- One of two upright side plates in the welded head of a balancing arm. Both carry the arm's pivots in line.
- It stands between a base and a top plate 567.2 mm apart. Front cover and rear cabinet lie 150 mm apart.
- Datum: middle of the bottom edge. Heights are measured upward on the centre line.
- Link pivots at 352.7 and 483.7 mm: 38 mm spacers pass through. The upper one carries up to 10.5 kN on this plate.
- Cylinder trunnion at 158.7 mm: a 40 mm bush held by four M5 screws on a 52 mm circle; 3.1 kN.
- An M20 x 1.5 plug at 295.7 mm.
- Rating plate: two M5 screws at 386.2 and 450.2 mm.
- Front cover: M5 into the edge at 28.7, 188.7, 348.7 and 543.7 mm.
- Cabinet: M5 into the rear edge at 90.7, 290.7 and 490.7 mm.
- 30 a year, indoors.

The neighbours set the outline, 150 x 567.2 mm, so thickness and accuracy are what I choose.

Thickness is 9.53 mm. Inside its chamfers, the upper pivot bore bears on 7.9 mm of plate: 10,500 N / (38 x 7.9) = 35 MPa, which S235 carries easily. The edge screws need the thickness more. An M5 thread in the middle of the edge keeps 2.3 mm of steel on each side.

The plate is laser-cut and its edges are chamfered for welding. Welding pulls plates out of line, so the two 38 mm pivot bores and the 40 mm trunnion bore are finished in the welded head, together with the opposite side. They get 0.8 mm lead-ins at both ends, because spacers and bushes are pushed in from outside. The threads in the face go right through; those in the edges are blind, 11 mm deep at the front and 12 mm at the rear. Paint comes last, with the three bores and all threads masked: spacers and bush have only 0.03 mm of play.

CAD program (CadQuery, mm):

```python
"""Head side, drawn lying flat: y is the height from the bottom edge, +x the front, and z = 0 the outer face."""

import cadquery as cq

T6 = 6.35
PLATE = 9.53
T19 = 19.05
T25 = 25.4
PITCH = {5: 0.8}  # ISO 261 coarse
LEAD_IN = 0.8
PIVOT_Z, LINK_GAP, TRUNNION_Z = 2175, 131, 1850
COLUMN_TOP = 1474
CABINET_Z = 1982
SLEW_HIGH = 117
PAD_OUT = 3
PAD_AIR = 1.5
JAW_GAP = PAD_OUT + PAD_AIR
JAW_UNDER = 45
BRAKE_RISE = JAW_UNDER + JAW_GAP  # from the caliper's plate to the disc
SLEW_Z = COLUMN_TOP + T19 + BRAKE_RISE + T6  # underside of the slew housing
HEAD_L = 150
HEAD_TOP = 2268
HEAD_BASE = SLEW_Z + SLEW_HIGH
HEAD_FLOOR = HEAD_BASE + T25
SPACER_D = 38

CABINET_SCREWS = (-200, 0, 200)
SIDE_H = HEAD_TOP - PLATE - HEAD_FLOOR
PIVOTS = [PIVOT_Z, PIVOT_Z - LINK_GAP]
COVER_SCREWS = [z - HEAD_FLOOR for z in (1720, 1880, 2040, 2235)]
BUSH_D, BUSH_BOLTS = 40, 52
RATING_Z = PIVOT_Z - LINK_GAP / 2
PLUG_Z = 1987

inner_face = cq.Workplane("XY", origin=(0, 0, PLATE))
trunnion = cq.Workplane("XY", origin=(0, TRUNNION_Z - HEAD_FLOOR, PLATE))
front_edge = cq.Workplane("YZ", origin=(HEAD_L / 2, 0, PLATE / 2))
back_edge = cq.Workplane(cq.Plane(origin=(-HEAD_L / 2, 0, PLATE / 2), xDir=(0, 1, 0), normal=(-1, 0, 0)))

# Plate with the bored holes, eased at both ends
side = (
    cq.Workplane("XY")
    .box(HEAD_L, SIDE_H, PLATE, centered=(True, False, False))
    .copyWorkplane(inner_face)
    .pushPoints([(0, z - HEAD_FLOOR) for z in PIVOTS])
    .hole(SPACER_D)
    .pushPoints([(0, TRUNNION_Z - HEAD_FLOOR)])
    .hole(BUSH_D)
    .edges("%CIRCLE")
    .chamfer(LEAD_IN)
)

# Tapped holes through the plate: plug, rating plate and bush bolts
side = (
    side.copyWorkplane(inner_face)
    .pushPoints([(0, PLUG_Z - HEAD_FLOOR)])
    .hole(20)
    .pushPoints([(0, RATING_Z - HEAD_FLOOR + j * 32) for j in (-1, 1)])
    .hole(5)
    .copyWorkplane(trunnion)
    .polarArray(BUSH_BOLTS / 2, 45, 360, 4)
    .hole(5)
)

# Blind tapped holes in the edges, each with its tapping drill running on past the thread
tap_drill = round(5 - PITCH[5], 1)
cover_points = [(y, 0) for y in COVER_SCREWS]
cabinet_points = [(CABINET_Z - HEAD_FLOOR + y, 0) for y in CABINET_SCREWS]
side = (
    side.copyWorkplane(front_edge)
    .pushPoints(cover_points)
    .hole(5, 11)
    .pushPoints(cover_points)
    .hole(tap_drill, 11 + 2 * PITCH[5])
    .copyWorkplane(back_edge)
    .pushPoints(cabinet_points)
    .hole(5, 12)
    .pushPoints(cabinet_points)
    .hole(tap_drill, 12 + 2 * PITCH[5])
)

result = side
```
